On the drive end of a ball screw, a nut must press a collar against the inner rings of the screw's bearings and hold that preload while the shaft reverses thousands of times a day. It runs on an M8 x 1 thread that ends 5.5 mm beyond the collar's face; after that comes a plain 6 mm shaft that a pulley needs whole. The collar's face is flat, with an 8 mm bore and 13.4 mm outside. Thrust through the nut reaches 1,760 N, and fitters tighten it with an ordinary spanner. We build 2,000 stages a year, with one nut in each.

With 5.5 mm of thread there is no room for a second nut behind the first, so the nut locks itself. Two M3 holes for set screws point at the thread, a quarter turn apart. The screws have brass tips, which grip the thread without bruising it.

That decides the shape. I start from 14 mm square C45 bar, which gives the spanner its flats, and put the set screws in two corners. There the wall from thread to outside is 4.5 mm, against 3 at the flats, so a 4 mm set screw lies wholly inside. The corners are turned to 17.

The nut uses the full 5.5 mm. A boss of 13, half a millimetre high, bears on the collar: 1,760 N on 82 mm² is 21 MPa from thrust alone. With the preload it is about 50, as in the thread, whose five turns shear over much the same area: π × 6.9 × 0.75 × 5 = 81 mm². C45 yields above 300. Boss and thread are cut in one chucking, because a face out of square would bend the shaft as it tightens.

The part in build123d (millimetres):

```python
"""Lock nut. M8 x 1, for a 14 mm spanner. Its boss, at z = 0, bears on the collar."""

from build123d import *

LOCK_D = 8
LOCK_FROM = -24.5
TIP = 0.3  # chamfer on the outer edge, at the end away from the boss
SEAT_L = 14.5
COLLAR_L = 4.5
LOCK_NUT_D, LOCK_NUT_AF, LOCK_NUT_BOSS, LOCK_NUT_BOSS_L = 17, 14, 13, 0.5
LOCK_NUT_L = -SEAT_L - COLLAR_L - LOCK_FROM  # a thin bearing nut: its five turns see 50 MPa in shear under preload and thrust
SET_SCREW_AT = 2.5
SET_SCREW_ANGLES = (45, 135)
UP = (Align.CENTER, Align.CENTER, Align.MIN)


def turned(points):
    """A solid of revolution about Z through (diameter, z) points."""
    with BuildPart() as solid:
        with BuildSketch(Plane.XZ):
            Polygon(*[(d / 2, z) for d, z in points], align=None)
        revolve(axis=Axis.Z)
    return solid.part


def set_screw_places():
    """In the lock nut: Z points outward from the crest of the thread."""
    return [Rot(0, 0, a) * Location((LOCK_D / 2, 0, LOCK_NUT_L - SET_SCREW_AT), (0, 90, 0)) for a in SET_SCREW_ANGLES]


with BuildPart() as nut:
    add(turned([(LOCK_D, 0), (LOCK_NUT_BOSS, 0), (LOCK_NUT_BOSS, LOCK_NUT_BOSS_L), (LOCK_NUT_D, LOCK_NUT_BOSS_L), (LOCK_NUT_D, LOCK_NUT_L - TIP), (LOCK_NUT_D - 2 * TIP, LOCK_NUT_L), (LOCK_D, LOCK_NUT_L)]))
    Box(LOCK_NUT_AF, LOCK_NUT_AF, LOCK_NUT_L, align=UP, mode=Mode.INTERSECT)
    with Locations(*[place * Pos(0, 0, -1) for place in set_screw_places()]):
        Cylinder(3 / 2, LOCK_NUT_D / 2, align=UP, mode=Mode.SUBTRACT)

result = nut.part
```
